This member ties the two sides of a welding turntable's frame together at the rear, and it is where the user bolts the machine down.

It fits between the flat inner sides of two foot tubes, 227 mm apart and 38 mm high, and is welded to both. The frame stands on rubber feet that hold its underside 10 mm above the bench, and they stay on when it is bolted.

The user has M12 bolts with 24 mm washers and self-locking nuts, and a welding table with holes on a 50 mm grid. The bolts must go in from above. With heavy work overhanging the front, each one pulls about 0.15 kN. The frame is powder coated after welding. Quantity: 600 a year.

The part must fill a 227 mm gap, weld to 38 mm high neighbours and let a bolt be tightened from above. Square tube of 38 × 38 × 4 mm in S235 does all three: it lies flush with the foot tubes, top and bottom. It is sawn square to 227 mm, then drilled.

The two bolt places are 150 mm apart, three steps of the table's grid. Each has a 13.5 mm hole in the lower wall for the M12 bolt. The upper wall above it is opened to 25 mm, which passes the 24 mm washer, the bolt and its key. The head thus bears on the lower wall, and tightening cannot press the tube's two walls together. It can still bend the tube, since only the rubber feet hold the frame off the bench: an M12 bolt of class 8.8 at full torque pulls some 40 kN. The bolts are therefore drawn up only until the feet begin to squash, and the self-locking nuts keep them there.

At 0.15 kN a bolt, strength does not decide the wall.

CAD program (FreeCAD, mm):

```python
"""Cross tube."""

import FreeCAD as App
import Part
from FreeCAD import Vector

TUBE, TUBE_WALL, TUBE_R = 38, 4, 5
TRACK = 265
CROSS_LENGTH = TRACK - TUBE
ANCHOR_PITCH, ANCHOR_HOLE, ANCHOR_ACCESS = 150, 13.5, 25  # two M12 bolts with washers, set from above, for a welding table's 50 mm grid


def rounded_bar(size, radius):
    bar = Part.makeBox(size, CROSS_LENGTH, size, Vector(-size / 2, -CROSS_LENGTH / 2, -size / 2))
    return bar.makeFillet(radius, [e for e in bar.Edges if e.BoundBox.YLength > CROSS_LENGTH / 2])


def make_cross_tube():
    tube = rounded_bar(TUBE, TUBE_R).cut(rounded_bar(TUBE - 2 * TUBE_WALL, TUBE_R - TUBE_WALL))
    for way in (-1, 1):
        y = way * ANCHOR_PITCH / 2
        tube = tube.cut(Part.makeCylinder(ANCHOR_ACCESS / 2, 2 * TUBE_WALL, Vector(0, y, TUBE / 2 - 2 * TUBE_WALL)))
        tube = tube.cut(Part.makeCylinder(ANCHOR_HOLE / 2, TUBE, Vector(0, y, -TUBE / 2)))
    return tube


result = make_cross_tube()
Part.show(result)
```
